Behind the robot's clear face window, visitors should see only the lit picture, not the display's metal edge or the inside of the head. This piece hides the rest and carries the display. Heights are from the ears' axis.

It sits against the flat end of a rim in the helmet. The rim is 143 mm wide inside and runs from 77 above to 105 below; it is 3 mm thick. Its outline is a superellipse, with exponent 4.8 in the upper half and 3.2 in the lower.

The display is 115 by 184 mm, 4 mm thick, centred 13 mm below the axis, and weighs 210 g. Its lit area is 108 by 172 mm. It hangs on the back of this piece. Allow for knocks of 5 g and for 35 °C indoors. The picture should lie close behind the rim. Yearly need: 150.

It is a flat frame, so I cut it by laser from opaque acrylic sheet. No tool is needed, and the edges come out clean enough to be seen through the window.

The outline follows the rim's own curve but stands 4 mm outside its inner edge: 151 by 190 mm. It covers the whole 3 mm rim and runs 1 mm past it, so the full width is bonded.

The opening is 106 mm wide and runs from 72 above the axis to 98 below. At top and bottom that is 1 mm less than the lit height, which hides the panel's border. The sides have the same 1 mm: at the full lit width of 108 mm there is nothing to spare, and a display glued 0.5 mm off centre shows almost 0.5 mm of its border there. Its corners are rounded in keeping with the face. The display overlaps the frame by 4.5 mm at each side and 7 mm at top and bottom, for the glue. A 5 g knock pulls with only about 10 N.

At 1 mm thick, the sheet keeps the picture close behind the rim.

The model, in build123d:

```python
"""Face mask."""

import math
from build123d import *

sin = lambda degrees: math.sin(math.radians(degrees))
cos = lambda degrees: math.cos(math.radians(degrees))
OPENING = (71.5, 77, 105, 4.8, 3.2)
WINDOW_LAP = 4
MASK_T = 1
MASK_OPENING = (53, 72, 98, 5, 3.2)


def steps(first, last, count):
    return [first + (last - first) * k / (count - 1) for k in range(count)]


def oval(outline, grow=0):
    """One of the head's outlines, as a face."""
    half, rise, drop = (size + grow for size in outline[:3])
    edges = []
    for high, full, way in ((rise, outline[3], 1), (drop, outline[4], -1)):
        reach = lambda angle: (abs(cos(angle)) ** full + abs(sin(angle)) ** full) ** (-1 / full)
        points = [(way * half * reach(a) * cos(a), way * high * reach(a) * sin(a)) for a in steps(0, 180, 17)]
        edges.append(Edge.make_spline(points, tangents=[(0, way), (0, -way)]))
    return Face(Wire(edges))


with BuildPart() as mask:
    with BuildSketch():
        add(oval(OPENING, WINDOW_LAP))
        add(oval(MASK_OPENING), mode=Mode.SUBTRACT)
    extrude(amount=MASK_T)

result = mask.part
```
